The right half of an exoskeleton's corset wraps from a rib at the wearer's side to the middle of his belly, where it meets the left half. With x forward and z up from the hip axis, the rib's outer face stands 149.8 mm to the right of his middle and takes four M4 screws at x = -22, z = 114, 156, 198 and 240, under a metal stay 26 mm wide, and the ribs can move 40 mm outward for broader trunks. If his legs fail, his trunk pushes 300 N into this half; it is worn over clothes, opens in front, carries the sewn-on closing belts and is made 100 times a year.

This half must spread a trunk's push over clothes and still follow the body, so I make it of padded fabric 5 mm thick. It is cut flat and shaped over a form, which needs little tooling for 100 a year.

At the side it is 184 mm high, enough to cover all four screws with margin. The 4.5 mm holes lie 14 mm from the rear edge, under the stay, which spreads the pull.

From that edge it runs 52 mm forward, bends round on a 110 mm radius and ends half a millimetre short of the middle, so the two halves don't overlap at the narrowest setting. When the ribs are fully out, the halves stand about 81 mm apart and the belts bridge the gap.

Toward the front it grows to 234 mm high, all of it downward, and so spreads the push over more of the belly.

The part in FreeCAD (millimetres):

```python
"""Corset right.

The origin lies on the outer face, at the rear edge and halfway up it: 36 behind the hip axis, 162 above it and 154.8 to the right of the wearer's middle.
x runs forward along the side, y down and z in toward the wearer. The left half is built first and then mirrored.
"""

import FreeCAD as App
import Part
from FreeCAD import Vector
from math import cos, radians, sin

CLEAR = {2: 2.4, 2.5: 2.9, 3: 3.4, 4: 4.5, 5: 5.5, 6: 6.6, 8: 9}
RIB_D = 9.525
RIB_X = -22
RIB_Y = 145
STAY_SCREWS = (114, 156, 198, 240)
CORSET_T, CORSET_R, CORSET_BACK, CORSET_SIDE, CORSET_Z, CORSET_H = 5, 110, -36, 52, 162, 184
CORSET_Y = RIB_Y + RIB_D / 2
CORSET_FRONT = 2 * (CORSET_Y - CORSET_R)
SIDE_EDGES = (-CORSET_H / 2, CORSET_H / 2)
ROLL_EDGES = (-146, 80)  # where the right and left edge have got to after the roll
FRONT_EDGES = (-156, 78)  # and at the front


def roll_section(share):
    """The strip's section at a share of the way round the roll."""
    angle = radians(90 * share)
    right, left = (a + (b - a) * share for a, b in zip(SIDE_EDGES, ROLL_EDGES))
    outer = CORSET_R + CORSET_T

    def at(radius, y):
        return Vector(CORSET_SIDE + radius * sin(angle), y, outer - radius * cos(angle))

    corners = [at(outer, right), at(outer, left), at(CORSET_R, left), at(CORSET_R, right)]
    return Part.makePolygon(corners + corners[:1])


def make_corset_left():
    side = Part.makeBox(CORSET_SIDE, CORSET_H, CORSET_T, Vector(0, -CORSET_H / 2, 0))

    roll = Part.makeLoft([roll_section(k / 8) for k in range(9)], True, False, False, 8)

    x = CORSET_SIDE + CORSET_R + CORSET_T
    z = CORSET_R + CORSET_T
    end = z + CORSET_FRONT / 2 - 0.5
    corners = [
        Vector(x, ROLL_EDGES[0], z),
        Vector(x, ROLL_EDGES[1], z),
        Vector(x, FRONT_EDGES[1], end),
        Vector(x, FRONT_EDGES[0], end),
    ]
    front = Part.Face(Part.makePolygon(corners + corners[:1])).extrude(Vector(-CORSET_T, 0, 0))

    strip = side.multiFuse([roll, front]).removeSplitter()
    holes = [
        Part.makeCylinder(CLEAR[4] / 2, CORSET_T + 2, Vector(RIB_X - CORSET_BACK, screw - CORSET_Z, -1))
        for screw in STAY_SCREWS
    ]
    return strip.cut(holes)


piece = make_corset_left()

result = piece.mirror(Vector(0, 0, 0), Vector(0, 1, 0))
Part.show(result)
```
